The white ABS canopy of a serving robot lies 10 mm above a bracket of 2 mm sheet and is held to it at two points, by M4 × 8 screws from below, each with a 1 mm washer. At each point the canopy's flat, 5 mm thick inside has a blind hole, 6 mm across and 2 mm deep, in line with the screw, to show where the fastening belongs. Both points lie on the canopy's middle line, 119 mm from its edge on either side. Nothing may show on the outside. A person may pull at the canopy with 50 N, and it comes off for service. We need 240 of these fastenings a year.

A screw from outside would show, so a block is cemented to the canopy's inside and takes the screw from below. It is printed in ABS to suit the cement.

The block is 24 × 24 mm and 9.9 mm high, which leaves 0.1 mm of the gap for cement. If one block takes the whole 50 N in line with its screw, the joint sees 0.09 MPa over the 540 mm² that the rounded corners and the blind hole leave. A hand pulls at the canopy's edge, though, 119 mm aside: 5950 N·mm over 24³ / 6 = 2304 mm³ adds 2.6 MPa, which makes 2.7 MPa. The block then tips on its own edge, 12 mm from the screw, and the insert is pulled with 50 × 131 / 12 = 546 N, or 5.8 MPa over the 94 mm² of wall around it. Printed ABS bears about 10 MPa even between its layers, so both hold.

A peg on top, 5.7 mm across, enters the blind hole and sets the block's place without a jig. It stops 0.5 mm short of the hole's floor, so the block seats on its face and not on the peg.

A brass M4 insert, 6 mm long, gives a thread that survives repeated service. Its hole is 7.5 mm deep; the screw enters by 5 mm.

The model, in build123d:

```python
"""Canopy block. Bonded into the canopy, with a threaded insert."""

from build123d import *

GLUE = 0.1
CANOPY_BLOCK = (24, 24, 10)
PEG = (6, 2)
INSERT = (5, 6)
LOW, HIGH = (Align.CENTER, Align.CENTER, Align.MIN), (Align.CENTER, Align.CENTER, Align.MAX)


def peg():
    """It hangs from z = 0, the floor of its hole, and stops 0.5 short of it."""
    with BuildPart() as pin:
        with Locations((0, 0, -0.5)):
            Cylinder(PEG[0] / 2 - 0.15, 2 * PEG[1], align=HIGH)
        chamfer(pin.edges().sort_by(Axis.Z)[-1], 0.4)
    return pin.part


with BuildPart() as block:
    with BuildSketch():
        RectangleRounded(*CANOPY_BLOCK[:2], 3)
    extrude(amount=CANOPY_BLOCK[2] - GLUE)
    add(Pos(0, 0, CANOPY_BLOCK[2] + PEG[1]) * peg())
    Cylinder(INSERT[0] / 2, INSERT[1] + 1.5, align=LOW, mode=Mode.SUBTRACT)

result = block.part
```
